Design a cover that keeps grinding dust and weld spatter off a guide rail while a carriage runs the rail's whole length.

All heights are from the deck. End blocks 12 mm thick, 70.4 mm wide and 60 mm high, their upper edges rounded to 4 mm, stand at the two ends, 2,292 mm apart over their outer faces. Each takes two M6 screws, 44 mm apart across the rail, down into the deck. Nothing can support the cover between them.

The rail's top is at 30 mm. The carriage's yoke wraps round the cover: its middle is 62 mm wide and reaches 54.3 mm with its screw heads, its shelf lies at 30 mm, and its outer ears stand 42 mm either side of the centreline. The carriage's plate passes over the cover at 68 mm.

People will lean on it now and then, and it must spring back. 40 a year.

The yoke leaves a narrow path, and a channel 75 mm wide with 28 mm lips fits it. The lips end 4 mm above the shelf and stand 4.5 mm inside the ears. The top is at 62 mm, and its screws' heads, 3.3 mm high, pass 2.7 mm under the carriage's plate. Sheet of 2 mm is laser-cut and bent, with four 6.6 mm holes, then painted.

It spans about 2,270 mm. With a second moment of area of 17,900 mm⁴ it sags 1.8 mm under its own weight, which leaves 2.2 mm at the lips.

Leaned on at the middle, it can go down 30 mm before it meets the rail. That takes about 460 N and bends the lips' edges to about 313 MPa. S235 would stay bent; S355 springs back.

Nearer an end, the same drop bends it harder. A person's weight of 800 N, 560 mm from the middle, presses the cover onto the rail near the middle and brings the edges under the load to about 370 MPa, and S355 would stay bent. So the sheet must be S500MC, which yields at 500 MPa and still takes the 4 mm bends.

The weak point is that light pressure at the middle makes it rub on the yoke, so nobody should lean on it while the carriage moves.

The model, in CadQuery:

```python
"""Column rail cover. Its top is z = 0, which is 62 mm above the deck."""

import cadquery as cq

CLEAR = {3: 3.4, 4: 4.5, 5: 5.5, 6: 6.6, 8: 9, 10: 11, 12: 13.5, 16: 17.5}
COLUMN_TRACK = (4, 2296)
COVER_W = 75
COVER_LIP = 28
COVER_T = 2
COVER_BEND = 4
COVER_END_T = 12
COVER_HOLES = 44

track = COLUMN_TRACK

length = track[1] - track[0]

inside = (
    cq.Workplane("XY", origin=(0, 0, -COVER_LIP))
    .box(length, COVER_W - 2 * COVER_T, COVER_LIP - COVER_T, centered=(True, True, False))
    .edges("|X and >Z")
    .fillet(COVER_BEND)
)

result = (
    cq.Workplane("XY", origin=(0, 0, -COVER_LIP))
    .box(length, COVER_W, COVER_LIP, centered=(True, True, False))
    .edges("|X and >Z")
    .fillet(COVER_BEND + COVER_T)
    .cut(inside)
    .faces(">Z")
    .workplane(origin=(0, 0, 0))
    .rarray(length - COVER_END_T, COVER_HOLES, 2, 2)
    .hole(CLEAR[6], COVER_T)
)
```
